Each of the four folding arms of a mini quadcopter is made in two halves, and this is the upper one. The same piece should serve all corners, though two arms fold clockwise and two anticlockwise.

Zero is the hinge axis at the joint between the halves; x runs along the arm, z up, in mm. The hinge post is 3.4 across, and a fixed pad above the arm stands at z 2.575. The body's stops meet the arm's flanks 2.8 either side of its centre line, and the fork's roof is at z 3.2. Two 0.6 wires run inside the arm.

The motor stands at x 21: a can 7.0 across with its top at z 7.5, pulled upward with 0.24 N and running warm. The propeller's 3.2 stem begins at z 8.5 and its blades sweep above z 8.9. A 1.4 x 6 screw comes from below at x 27.9, its head seated at z −2.7. We need 200,000 a year.

Keeping the piece symmetrical about its centre line lets one mould serve both folding directions. It is ABS, parted at the joint.

The hinge end is an 8.6 mm ring with a 3.5 mm bore, its top at z 2.5, just below the pad. A hollow beam 5.6 mm wide, with walls about 1.15 mm, gives the stops their flanks and the wires their channel. A low rib stiffens it and still clears the fork.

The motor sleeve is 11 mm across. Over the top 2.8 mm of the can, four narrow flats grip it by 0.05 mm, with relief between them, so that moulding scatter crushes a little plastic and doesn't split the sleeve. A lip with a 5.4 mm hole takes the upward pull and passes the propeller's stem.

Four windows sit between the flats and let air reach the warm can; they need four small slides. The outer lug gives the screw 3.3 mm of plastic.

The part in FreeCAD (millimetres):

```python
"""Arm top. The origin is on the hinge axis, 20 below the joint between the halves: z here is the brief's z plus 20."""

import math
import FreeCAD as App
import Part
from FreeCAD import Vector

DRAFT = 1.5
SEAM_Z = 20
POST_D = 3.4
POST_PLAY = 0.1
ARM_L = 21
ARM_HALF = 2.8
ARM_Z = (17, 22.5)
RING_R = 4.3
ARM_EDGE = 0.4
ARM_WALL = 1.15
LEAD_LANE_R = (2.7, 3.4)  # inner and outer radius of the wires' way round the post, which is cut in the lower half; the beam's room ends near the inner one
POD_BLEND_R = 2.5
CREASE_R = 0.001  # inside corners start all but sharp at the seam and open upward with the draft
ARM_RIB = (7, 15.5, 1.8, 0.5)
POD_R = 5.5
SLEEVE_Z = (27, 28.7)
SLEEVE_TOP_R = 4.1
SLEEVE_HOLE_R = 2.7
SLEEVE_WINDOW = (3, 23.5, 27.4)
SLEEVE_RECESS = (3.8, 23.1, 4.6)  # round each window, open at the top: width, sill, and its floor's distance from the motor's axis
SLEEVE_WINDOW_ANGLES = (45, 135, 225, 315)
LUG_X = 6.9
LUG_D = (3.1, 3.7)
LUG_Z = (17.3, 24.4)
MOTOR_D = 7
MOTOR_Z = (7.5, 27.5)
MOTOR_GRIP_L = 2.8
MOTOR_GRIP = 0.05  # on four crush flats; the lip keeps the can from rising out
MOTOR_RELIEF = 0.2  # between the flats
PILOT_D = 1.1

POD = Vector(ARM_L, 0, 0)
LUG = Vector(ARM_L + LUG_X, 0, 0)


def polar(r, angle):
    return Vector(r * math.cos(math.radians(angle)), r * math.sin(math.radians(angle)), 0)


def line(a, b):
    return Part.LineSegment(a, b).toShape()


def arc(a, b, c):
    return Part.Arc(a, b, c).toShape()


def pin(at, d, z0, z1):
    """A round core pin."""
    return Part.makeCylinder(d / 2, z1 - z0, at + Vector(0, 0, z0))


def crush_bore(at, d, grip, relief, z0, z1):
    """A seat that clears a shaft of diameter d, but for four narrow flats which the shaft crushes."""
    side = d - grip
    flats = Part.makeBox(side, side, z1 - z0, at + Vector(-side / 2, -side / 2, z0))
    return pin(at, d + relief, z0, z1).common(flats)


def drafted(outline, z0, z1, draft=DRAFT):
    """A flat outline raised from z0 to z1, narrowing on the way."""
    inset = (z1 - z0) * math.tan(math.radians(draft))
    return Part.makeLoft([outline(0, z0), outline(inset, z1)], True, True)


def round_top(shape, z, radius):
    return shape.makeFillet(radius, [e for e in shape.Edges if abs(e.CenterOfMass.z - z) < 0.01])


def turned(points):
    """A solid of revolution about Z from (radius, height) points."""
    corners = [Vector(r, 0, z) for r, z in points]
    face = Part.Face(Part.makePolygon(corners + corners[:1]))
    return face.revolve(Vector(0, 0, 0), Vector(0, 0, 1), 360)


def blend(x, r, half, radius, way, inset, z):
    """Start, middle and end of the inside round from a circle at x to the +y side of a beam, which leaves it toward way."""
    center = Vector(x + way * math.sqrt((r + radius) ** 2 - (half + radius) ** 2), half + radius, z)
    to_circle = (Vector(x, 0, z) - center).normalize()
    to_beam = Vector(0, -1, 0)
    middle = (to_circle + to_beam).normalize()
    return [center + d * (radius + inset) for d in (to_circle, middle, to_beam)]


def other_side(points):
    return [Vector(p.x, -p.y, p.z) for p in points]


def beam_outline(inset, z):
    """The ring, and the beam that blends into the pod."""
    pod_r = POD_R - 0.25
    ring = blend(0, RING_R, ARM_HALF, CREASE_R, 1, inset, z)
    pod = blend(ARM_L, pod_r, ARM_HALF, POD_BLEND_R, -1, inset, z)
    ring2, pod2 = other_side(ring), other_side(pod)
    return Part.Wire([
        line(pod[2], ring[2]),
        arc(ring[2], ring[1], ring[0]),
        arc(ring[0], Vector(-RING_R + inset, 0, z), ring2[0]),
        arc(ring2[0], ring2[1], ring2[2]),
        line(ring2[2], pod2[2]),
        arc(pod2[2], pod2[1], pod2[0]),
        arc(pod2[0], Vector(ARM_L + pod_r - inset, 0, z), pod[0]),
        arc(pod[0], pod[1], pod[2]),
    ])


def rib_outline(inset, z):
    r = ARM_RIB[2] / 2
    x0, x1 = ARM_RIB[0] + r, ARM_RIB[1] - r
    r -= inset
    return Part.Wire([
        line(Vector(x0, -r, z), Vector(x1, -r, z)),
        arc(Vector(x1, -r, z), Vector(x1 + r, 0, z), Vector(x1, r, z)),
        line(Vector(x1, r, z), Vector(x0, r, z)),
        arc(Vector(x0, r, z), Vector(x0 - r, 0, z), Vector(x0, -r, z)),
    ])


def room_outline(inset, z):
    half = ARM_HALF - ARM_WALL - inset
    r = LEAD_LANE_R[0] + 0.1 + inset
    x0, x1 = math.sqrt(r ** 2 - half ** 2), ARM_L - inset
    return Part.Wire([
        line(Vector(x0, -half, z), Vector(x1, -half, z)),
        line(Vector(x1, -half, z), Vector(x1, half, z)),
        line(Vector(x1, half, z), Vector(x0, half, z)),
        arc(Vector(x0, half, z), Vector(r, 0, z), Vector(x0, -half, z)),
    ])


def pivot_bore(mouth, lead_in):
    r = (POST_D + POST_PLAY) / 2
    return [pin(Vector(0, 0, 0), 2 * r, SEAM_Z, mouth), Part.makeCone(r, r + 0.3, mouth - lead_in, Vector(0, 0, lead_in))]


def lug_outline(inset, z):
    r = LUG_D[0] / 2
    half = (LUG_D[0] - 1) / 2
    neck = blend(LUG.x, r, half, CREASE_R, -1, inset, z)
    neck2 = other_side(neck)
    back = Vector(LUG.x - 2.6 + inset, half - inset, z)
    back2 = Vector(back.x, -back.y, z)
    return Part.Wire([
        line(back2, neck2[2]),
        arc(neck2[2], neck2[1], neck2[0]),
        arc(neck2[0], Vector(LUG.x + r - inset, 0, z), neck[0]),
        arc(neck[0], neck[1], neck[2]),
        line(neck[2], back),
        line(back, back2),
    ])


def pod_cone(r0, z0, r1, z1):
    return Part.makeCone(r0, r1, z1 - z0, Vector(ARM_L, 0, z0))


def rounded_rectangle(middle, side, width, height, radius):
    """An upright rounded rectangle, its width along side."""
    up = Vector(0, 0, 1)
    u = side * (width / 2 - radius)
    v = up * (height / 2 - radius)
    corners = [(u + v, side, up), (v - u, up, side * -1), ((u + v) * -1, side * -1, up * -1), (u - v, up * -1, side)]
    arcs = []
    for corner, a, b in corners:
        c = middle + corner
        arcs.append(Part.Arc(c + a * radius, c + (a + b) * (radius / math.sqrt(2)), c + b * radius))
    edges = []
    for i in range(4):
        edges.append(line(arcs[i - 1].EndPoint, arcs[i].StartPoint))
        edges.append(arcs[i].toShape())
    return Part.Wire(edges)


def pod_opening(angle, width, z0, z1, radius, floor=2.5):
    """A window through the pod's wall, or a recess in it, widening outward."""
    way = polar(1, angle)
    side = polar(1, angle + 90)
    middle = Vector(ARM_L, 0, (z0 + z1) / 2)
    inner = rounded_rectangle(middle + way * floor, side, width, z1 - z0, radius)
    outer = rounded_rectangle(middle + way * (POD_R + 0.2), side, width + 0.2, z1 - z0 + 0.2, radius + 0.1)
    return Part.makeLoft([inner, outer], True)


def along_arm(points, half):
    """A side outline of (x from the motor, z) points, drawn out to both sides of the arm."""
    corners = [Vector(ARM_L + x, -half, z) for x, z in points]
    return Part.Face(Part.makePolygon(corners + corners[:1])).extrude(Vector(0, 2 * half, 0))


def sleeve_bore():
    """The motor's upper seat: a relief, a lead-in, and the flats that grip the can."""
    r, grip, top = MOTOR_D / 2, (MOTOR_D - MOTOR_GRIP) / 2, MOTOR_Z[1]
    mouth = turned([(0, SEAM_Z), (r + 0.45, SEAM_Z), (r + 0.35, top - MOTOR_GRIP_L - 0.8), (grip - 0.1, top - MOTOR_GRIP_L + 0.2), (0, top - MOTOR_GRIP_L + 0.2)])
    return mouth.translated(POD).fuse(crush_bore(POD, MOTOR_D, MOTOR_GRIP, MOTOR_RELIEF, SEAM_Z, top))


def make_arm_top():
    arm = round_top(drafted(beam_outline, SEAM_Z, ARM_Z[1]), ARM_Z[1], ARM_EDGE)
    arm = arm.multiFuse([
        drafted(rib_outline, ARM_Z[1], ARM_Z[1] + ARM_RIB[3], 30),
        along_arm([(-POD_R - 1.3, ARM_Z[1]), (-4, ARM_Z[1]), (-4, ARM_Z[1] + 1.7)], ARM_HALF - 0.6),
        pod_cone(POD_R, SEAM_Z, POD_R - 0.12, SLEEVE_Z[0]),
        pod_cone(POD_R - 0.12, SLEEVE_Z[0], SLEEVE_TOP_R, SLEEVE_Z[1]),
        round_top(drafted(lug_outline, SEAM_Z, LUG_Z[1], 1), LUG_Z[1], 0.3),
    ]).removeSplitter()
    cuts = [drafted(room_outline, SEAM_Z, ARM_Z[1] - ARM_WALL)]
    cuts += [sleeve_bore(), pin(POD, 2 * SLEEVE_HOLE_R, MOTOR_Z[1], SLEEVE_Z[1])]
    cuts += [pod_opening(angle, *SLEEVE_WINDOW, 0.8) for angle in SLEEVE_WINDOW_ANGLES]
    cuts += [pod_opening(angle, *SLEEVE_RECESS[:2], SLEEVE_Z[1] + 1, 1.1, SLEEVE_RECESS[2]) for angle in SLEEVE_WINDOW_ANGLES]
    cuts += pivot_bore(ARM_Z[1], ARM_Z[1] - 0.3)
    cuts.append(pin(LUG, PILOT_D, SEAM_Z, LUG_Z[1] - 0.6))
    for tool in cuts:
        arm = arm.cut(tool)
    return arm.removeSplitter()


result = make_arm_top()
Part.show(result)
```
